The lower front member of the bench's frame closes the cabinet below its four doors. It is welded between two corner posts 1320 mm apart, and a 40 mm square post stands on its middle.

Positions are from the middle of its length, then back from its front face, all on the top face:

- door pivots, M4: x = ±34 and ±646, 7 back
- magnetic catches, M4: x = ±317 and ±363, 26 back
- drop bolts, 6 mm thick, which reach 7.5 mm down: x = -373 and +307, 9.9 back

The middle post brings 750 N, with the controller on the cabinet floor reckoned in. The frame is powder-coated after welding. One per bench, 300 a year.

This is a beam with door fittings on its top. Square steel tube, 40 x 40 x 1.2 mm, suits both: it is sawn to 1320 mm, drilled from above and welded in.

With 750 N in the middle the moment is 750 x 1.32 / 4 = 248 N m. The weakest place is the pivot hole just beside the middle post, at about 115 MPa. S235 yields at 235 MPa.

The eight M4 points are 6.2 mm holes for rivet nuts, because a 1.2 mm wall can't hold a thread. That size still admits the nuts after coating. The two drop bolts get plain 7.5 mm holes, which leaves 0.75 mm all round for a door that hangs slightly off. All ten holes go through the top wall only, so the underside stays whole where the beam is in tension.

The part in FreeCAD (millimetres):

```python
"""Front sill. The origin is in the middle of the tube: the front face is y = -20, and the top face z = 20."""

import FreeCAD as App
import Part
from FreeCAD import Vector


def grid(us, vs):
    return [(u, v) for u in us for v in vs]


def about(centres, points):
    return [(a + u, b + v) for a, b in centres for u, v in points]


def both(size):
    return -size, size


def holes(diameter, start, end, points):
    return [Part.makeCylinder(diameter / 2, end - start, Vector(x, y, start)) for x, y in points]


RIVET_NUT = 6.2
SHEET = 0.91
FRAME_X = 700
TUBE = 40
TUBE_WALL = 1.2
INNER_X = FRAME_X - TUBE
BAY, BAY_X, GAP = INNER_X - TUBE / 2, (INNER_X + TUBE / 2) / 2, 2
FRONT_DEPTH, PIVOT, CATCH_SCREWS, CATCH_DEPTH = 18, (12, 7), both(23), 16
PIVOT_X, CATCH_Y = BAY / 2 - GAP - PIVOT[0], FRONT_DEPTH + CATCH_DEPTH / 2
BOLT_WAY = 7.5
BOLT_AT = 33
BOLT_RISE = 9


def rounded_bar(length, size, radius):
    bar = Part.makeBox(length, size, size, Vector(-length / 2, -size / 2, -size / 2))
    return bar.makeFillet(radius, [e for e in bar.Edges if e.BoundBox.XLength > length / 2])


def tube(length, size=TUBE, wall=TUBE_WALL):
    return rounded_bar(length, size, 2 * wall).cut(rounded_bar(length, size - 2 * wall, wall))


rail = tube(2 * INNER_X)
bays = grid(both(BAY_X), [-TUBE / 2])
cuts = holes(RIVET_NUT, 0, TUBE / 2, about(bays, grid(both(PIVOT_X), [PIVOT[1]]) + grid(CATCH_SCREWS, [CATCH_Y])))
cuts += holes(BOLT_WAY, 0, TUBE / 2, about(bays, [(-BOLT_AT, SHEET + BOLT_RISE)]))
rail = rail.cut(cuts)

result = rail
Part.show(result)
```
